- Eight of these go into each robot, 8,000 a year.
- Each keeps a steel floor tray and the steel plate above it apart: 52 mm from the tray's top to the plate's underside.
- An M6 screw runs up through the tray, this part and the plate, and clamps all three with up to 9 kN.
- The plates must stay parallel, since wheels and battery hang on them.
- Room: beside two of the eight, a rocking beam's edge passes 13 mm from the screw's axis. It must never touch.
- Indoors, close to mopped floors.

The part works in compression only, so a plain tube does it. I saw it from 15.875 mm 6061 bar, face both ends to 52 mm and drill 6.6 through for the M6. Drilling from each end to just past the middle keeps the drill short.

The outer edges have 0.5 chamfers, which leaves a ring of 140 mm2 on each plate. Under 9 kN that is 64 MPa, well inside what 6061-T6 bears. The radius of 7.9 leaves 5 mm to the rocking beam.

All eight are alike, so there is one length to hold and nothing to mix up. Bare aluminium is enough indoors.

The part in build123d (millimetres):

```python
"""Sleeve."""

import math
from build123d import *

CLEAR = {3: 3.4, 4: 4.5, 5: 5.5, 6: 6.6}  # clearance holes by thread
TRAY_TOP = 48
CASTOR_H = 100
BAR_D = 15.875
LOW = (Align.CENTER, Align.CENTER, Align.MIN)
FAR = 1200


def tan(degrees):
    return math.tan(math.radians(degrees))


def peg(at, way, length, d, draft=0):
    """A boss or pin that starts at d across and widens by its draft."""
    where = Plane(at, z_dir=way)
    return Solid.make_cone(d / 2, d / 2 + length * tan(draft), length, where) if draft else Solid.make_cylinder(d / 2, length, where)


def drill(points, d):
    """Upright through holes in the piece that is being built."""
    add([peg((x, y, -FAR), (0, 0, 1), 2 * FAR, d) for x, y in points], mode=Mode.SUBTRACT)


SLEEVE_L = CASTOR_H - TRAY_TOP

with BuildPart() as sleeve:
    Cylinder(BAR_D / 2, SLEEVE_L, align=LOW)
    chamfer(sleeve.edges().filter_by(GeomType.CIRCLE), 0.5)
    drill([(0, 0)], CLEAR[6])

result = sleeve.part
```
